A servo motor stands out of the side of a robot's elbow and must be shielded from spatter and knocks. Datum: the motor's axis and the flat joint face on the elbow; u across (to the left, seen from outside with v up), v toward the motor's plugs, h outward (mm).

- Motor: 80 square up to h 78, then a ⌀66 encoder up to h 104.
- Plugs on its +v side at h 62 and 90, beginning at v 48 and 40; their cables leave toward +v and turn down into the elbow.
- Opening in the joint face: 100 wide, from v −98 to 127, narrowing toward +v.
- Five M4 threads at (u, v): (58.5, −75), (58.5, 50), (2, 135.5), (−58.5, 30), (−58.5, −75).
- Dust must stay out; the cover comes off for service.
- Need: 300 a year.

The cover is a deep cup that sees spatter and motor heat, so I chose metal. Sand-cast A356 is light on a moving elbow and suits 300 a year.

It stands 112 mm high with a 4 mm wall and end, which leaves 4 mm beyond the encoder. The outline follows the opening, 108 mm wide outside, and its long end toward +v gives the plugs and the bend of their cables room. The sides have 1.5° of draft and still clear the square motor by over 7 mm at its outer end.

A brim 6 mm thick carries the five screws outside the wall, where a driver reaches them straight from above. Only the joint face is milled, so it can seal with liquid sealant. The outer edge is rounded to 12 mm. Three upright ribs stand on one flank.

The part in build123d (millimetres):

```python
"""Motor cover.

The motor's axis is y, which points outward; the joint face (h = 0) is at y = 88.
The brief's u and v are x and z, turned about y by DIP degrees, from x toward z."""

import math
from itertools import groupby
from typing import NamedTuple
from build123d import *

DIP = 46
X = Vector(1, 0, 0)
Y = Vector(0, 1, 0)
DRAFT, STOCK = 1.5, 3  # of sand castings
LEAD = 0.5  # lead-in chamfer
PITCH = {3: 0.5, 4: 0.7, 5: 0.8, 6: 1, 8: 1.25, 10: 1.5, 16: 2, 20: 1.5, 25: 1.5, 32: 1.5}  # fine from 20 up, for glands
CLEARANCE = {3: 3.4, 4: 4.5, 5: 5.5, 6: 6.6, 8: 9, 10: 11, 16: 18}
COUNTERBORE = {3: 6, 4: 8, 5: 10, 6: 11, 8: 15, 10: 18, 16: 33}
DRILL_POINT = 140
REAMING_STOCK = 0.2
REAMER_RUNOUT = 2


def at(way, level, u=0, v=0):
    """The point at that level on the axis `way`; u and v are its other two coordinates, in the order x, y, z."""
    return Vector(level, u, v) if abs(way.X) > 0.9 else Vector(u, level, v) if abs(way.Y) > 0.9 else Vector(u, v, level)


def seat(origin, way, x_dir=None):
    """A place whose z axis points along `way`."""
    return Plane(origin, x_dir or (Y if abs(way.X) > 0.9 else X), way).location


def spot(place, *point):
    return (place * Pos(*point)).position


def heading(place, way):
    return spot(place, way) - place.position


def polar(radius, degrees, u=0, v=0):
    return u + radius * math.cos(math.radians(degrees)), v + radius * math.sin(math.radians(degrees))


def oblong(u0, v0, u1, v1, r):
    """An outline is a list of its corner arcs (centre u, centre v, radius), anticlockwise; a hollow corner has a negative radius."""
    return [(u1 - r, v0 + r, r), (u1 - r, v1 - r, r), (u0 + r, v1 - r, r), (u0 + r, v0 + r, r)]


def swung(outline, degrees, u=0, v=0):
    return [(*polar(math.hypot(a, b), math.degrees(math.atan2(b, a)) + degrees, u, v), r) for a, b, r in outline]


def corner_arcs(outline, grow=0):
    """Start, middle and end of each corner arc; straight tangents join them."""
    pairs = zip(outline, outline[1:] + outline[:1])
    normals = [math.degrees(math.atan2(b[1] - a[1], b[0] - a[0]) - math.acos((a[2] - b[2]) / math.dist(a[:2], b[:2]))) for a, b in pairs]
    arcs = []
    for k, (u, v, r) in enumerate(outline):
        sweep = (normals[k] - normals[k - 1]) % 360 - (360 if r < 0 else 0)
        arcs.append([polar(r + grow, normals[k - 1] + sweep * f, u, v) for f in (0, 0.5, 1)])
    return arcs


def contour(outline, way, level, grow=0):
    if len(outline) == 1:
        u, v, r = outline[0]
        return Wire.make_circle(r + grow, Plane(seat(at(way, level, u, v), way)))
    arcs = [[at(way, level, *p) for p in arc] for arc in corner_arcs(outline, grow)]
    return Wire([edge for k, arc in enumerate(arcs) for edge in (Edge.make_line(arcs[k - 1][2], arc[0]), Edge.make_three_point_arc(*arc))])


def slab(outline, way, low, high, grow=0):
    return Solid.extrude(Face(contour(outline, way, low, grow)), at(way, high - low))


def drafted(outline, way, parting, *ends, edge=0, grow=0, draft=DRAFT):
    """A cast block: full size at its parting, tapering to one end or two, which have an edge radius."""
    slope = math.tan(math.radians(draft))
    block = Solid.make_loft([contour(outline, way, level, grow - slope * abs(level - parting)) for level in sorted((parting, *ends))], ruled=True)
    rims = [e for e in block.edges() if any(abs((e @ 0.5).dot(at(way, 1)) - end) < 1e-3 for end in ends)]
    return block.fillet(edge, rims) if edge else block


def half_section(profile, place=Location()):
    """The face that is revolved: corners (r, z) or (r, z, fillet radius)."""
    face = Face(Wire.make_polygon([(p[0], 0, p[1]) for p in profile]))
    for r, z, radius in (p for p in profile if len(p) == 3):
        face = face.fillet_2d(radius, [face.vertices().sort_by_distance((r, 0, z))[0]])
    return face.moved(place)


def revolved(profile, place=Location()):
    return Solid.revolve(half_section(profile), 360, Axis.Z).moved(place)


class Cut(NamedTuple):
    """A machined feature. `way` points out of the metal, and `points` are the mouths' centres.

    kind: face, pocket (with an outline); bore (a fit), recess, sink (flat-bottomed); drill, ream, nut (through); hole, tap, dowel (blind).
    core: the cast hole under a bore or recess, or the drilled depth under a tap or dowel."""

    name: str
    kind: str
    way: Vector
    points: list
    d: float
    depth: float
    core: float = 0
    outline: list = None
    point: float = DRILL_POINT

    def moved(self, place):
        return self._replace(way=heading(place, self.way), points=[spot(place, p) for p in self.points])

    @property
    def tap_drill(self):
        return round(self.d - PITCH[self.d] + 0.01, 1)

    @property
    def drilled(self):
        return self.core or self.depth + (REAMER_RUNOUT if self.kind == "dowel" else 2 * PITCH[self.d])

    def solids(self):
        r, h = self.d / 2, self.depth
        if self.outline:
            top = self.points[0].dot(at(self.way, 1))
            return [slab(self.outline, self.way, top, top - h * self.way.dot(at(self.way, 1)))]
        tip = 1 / math.tan(math.radians(self.point / 2))
        if self.kind in ("tap", "dowel"):
            core = self.tap_drill / 2 if self.kind == "tap" else r - REAMING_STOCK / 2
            wall = [(r, 0), (r, -h), (core, -h), (core, -self.drilled), (0, -self.drilled - core * tip)]
        elif self.kind == "bore":
            wall = [(r + LEAD, 0), (r, -LEAD), (r, -h), (0, -h)]
        else:
            wall = [(r, 0), (r, -h), (0, -h - r * tip * (self.kind == "hole"))]
        tool = revolved([(0, 0), *wall])
        return [tool.moved(Plane(p, z_dir=self.way).location) for p in self.points]


def pocket(name, way, floor, depth, outline, kind="pocket"):
    return Cut(name, kind, way, [at(way, floor) + way * depth], 0, depth, outline=outline)


def facing(name, way, level, stock, u0, v0, u1, v1):
    return pocket(name, way, level, stock, oblong(u0, v0, u1, v1, 1), "face")


def machine(cuts):
    """Takes the features out of the part that is being built, side by side."""
    for _, side in groupby(cuts, lambda cut: (cut.way, cut.kind == "face")):
        add([solid for cut in side for solid in cut.solids()], mode=Mode.SUBTRACT)


def thread(d, start, end, male=False, pitch=None):
    return {"male": male, "d": d, "pitch": pitch or PITCH[d], "from": list(start), "to": list(end)}


class Bolts(NamedTuple):
    """A set of like screws: where they enter their threads, the way to their heads, size, length and what they clamp."""

    points: list
    way: Vector
    m: int
    length: float
    grip: float
    standard: str = "ISO4762"

    def moved(self, *places):
        return self._replace(way=heading(places[0], self.way), points=[spot(place, p) for place in places for p in self.points])

    def lifted(self, height):
        return [p + self.way * height for p in self.points]

    @property
    def thread_depth(self):
        return math.ceil(self.length - self.grip + 1.5 * PITCH[self.m])

    def tapped(self, name="screws", through=0):
        return Cut(name, "nut" if through else "tap", self.way, self.points, self.m, through or self.thread_depth)

    def clear(self, name="screws", back=False):
        """Clearance holes, drilled from the heads' side or from the back."""
        return Cut(name, "drill", -self.way if back else self.way, self.lifted(0 if back else self.grip), CLEARANCE[self.m], self.grip)

    def sunk(self, depth, name="screws"):
        return [Cut(name, "sink", self.way, self.lifted(self.grip + depth), COUNTERBORE[self.m], depth), self.clear(name)]

    def threads(self):
        return [thread(self.m, p, p - self.way * self.thread_depth) for p in self.points]


COVER_Y, COVER_END, COVER_WALL, COVER_BRIM, COVER_BRIM_T = 88, 200, 4, 9, 6
MOTOR_COVER = swung([(35, -83, 19), (35, 62, 19), (2, 108, 23), (-35, 36, 19), (-35, -83, 19)], DIP)
COVER_RIBS = [(-30, 186), (-8, 186), (14, 160)]  # on its +u flank: v, and y of the end
COVER_SCREWS = Bolts([at(Y, COVER_Y, u, v) for u, v, _ in swung([(58.5, -75, 0), (58.5, 50, 0), (2, 135.5, 0), (-58.5, 30, 0), (-58.5, -75, 0)], DIP)], Y, 4, 14, COVER_BRIM_T)
MOTOR_COVER_CUTS = [facing("joint face", -Y, COVER_Y, STOCK, -125, -125, 125, 125), COVER_SCREWS.clear(back=True)]


def motor_cover_skin():
    with BuildPart() as skin:
        add(drafted(MOTOR_COVER, Y, COVER_Y - STOCK, COVER_END, edge=12))
        add(drafted(MOTOR_COVER, Y, COVER_Y - STOCK, COVER_Y + COVER_BRIM_T, grow=COVER_BRIM + 0.5))
        add([drafted(swung([(48, v, 5), (53, v, 5)], DIP), Y, COVER_Y, end, edge=2) for v, end in COVER_RIBS])
    return skin.part


def motor_cover_room():
    return drafted(MOTOR_COVER, Y, COVER_Y - STOCK, COVER_END - COVER_WALL, edge=8, grow=-COVER_WALL)


with BuildPart() as cover:
    add(motor_cover_skin())
    add(motor_cover_room(), mode=Mode.SUBTRACT)
    machine(MOTOR_COVER_CUTS)

result = cover.part
```
